Each of two small toothed belts in a robot's wrist needs an adjustable roller pressing on its back; that makes 120 of these carriers a year. The roller is a 6 × 13 × 5 mm ball bearing on a 6 mm pin, with a 1 mm shim under it.

Measure across the belt from the line through both pulley centres. The two strands run about 14 mm either side. The roller's centre must move from 14.5 to 21.5 mm, and be locked anywhere between. The carrier lies on a flat aluminium floor, and the belt's lower edge passes 5.5 mm above that floor. The belt is 6 mm wide and runs between pulley flanges 7 mm apart, so it can drift 0.5 mm up or down. On the roller's side a pocket 14 mm wide reaches out to 29 mm; on the other, the room ends at 18 mm. The belt pushes back with up to 20 N. Adjustment is done with the belt in place.

With the belt on, a hex key reaches the floor only between the strands, so the clamp goes there and the roller sits at the far end of a bar that passes under one strand. A bar 5 mm thick would clear the belt by 0.5 mm only while the belt runs midway between its flanges. Against the lower flange the belt's edge is 5 mm above the floor, and would rub on such a bar. So the bar is 4.5 mm thick, which keeps 0.5 mm clear even there. On its shim the roller reaches from 5.5 to 10.5 mm above the floor, and bears on at least 4.5 mm of the belt's width, even when the belt runs against the upper flange.

It is milled from 7075, 37.5 mm long and 12 mm wide, which leaves 1 mm each side in the pocket. The roller's pin is pressed into a reamed 6 mm hole with 3 mm of metal beside it.

Two M3 screws, 7 mm apart, pass through one slot. Two are needed so that the bar can't swing. The slot's end centres are 14 mm apart: 7 for the screws' spacing and 7 for the travel. At 1 kN each and 0.15 friction the screws resist 300 N, against the belt's 20. At either end of travel the bar stays at least 1 mm inside its room.

The model, in FreeCAD:

```python
"""Tension slider.

The origin is on the floor under the roller's centre, and x points away from the line through the pulley centres.
ROLLER_Y and SLIDER_SCREWS (the M3 threads in the floor) are measured from that line, positive toward the roller.
"""

import FreeCAD as App
import Part
from FreeCAD import Vector

CLEAR = {3: 3.4, 4: 4.5, 5: 5.5, 6: 6.6, 6.35: 7, 8: 9, 10: 11, 12: 13.5, 20: 22}

B686 = (6, 13, 5)  # bore, d, width
ROLLER_Y = 17.5
ROLLER_TRAVEL = (-3, 4)
SLIDER = (37.5, 12, 4.5)  # length, width, thickness: the belt's edge can come down to 5 above the floor
SLIDER_CORNER = 3
SLIDER_SCREWS = (-6, 1)


def slot(x1, x2, width, height):
    """An upright slot along x, with its end centres at x1 and x2."""
    r = width / 2
    outline = Part.Wire([
        Part.LineSegment(Vector(x1, -r, 0), Vector(x2, -r, 0)).toShape(),
        Part.Arc(Vector(x2, -r, 0), Vector(x2 + r, 0, 0), Vector(x2, r, 0)).toShape(),
        Part.LineSegment(Vector(x2, r, 0), Vector(x1, r, 0)).toShape(),
        Part.Arc(Vector(x1, r, 0), Vector(x1 - r, 0, 0), Vector(x1, -r, 0)).toShape(),
    ])
    return Part.Face(outline).extrude(Vector(0, 0, height))


SLIDER_SLOT = (SLIDER_SCREWS[0] - ROLLER_Y - ROLLER_TRAVEL[1], SLIDER_SCREWS[1] - ROLLER_Y - ROLLER_TRAVEL[0])  # its two centres, from the roller


def make_tension_slider():
    length, width, thickness = SLIDER
    slider = Part.makeBox(length, width, thickness, Vector(width / 2 - length, -width / 2, 0))
    corners = [e for e in slider.Edges if e.BoundBox.ZLength > thickness / 2]
    slider = slider.makeFillet(SLIDER_CORNER, corners)
    slider = slider.cut(slot(*SLIDER_SLOT, CLEAR[3], thickness))
    return slider.cut(Part.makeCylinder(B686[0] / 2, thickness + 1, Vector(0, 0, -1)))


result = make_tension_slider()
Part.show(result)
```
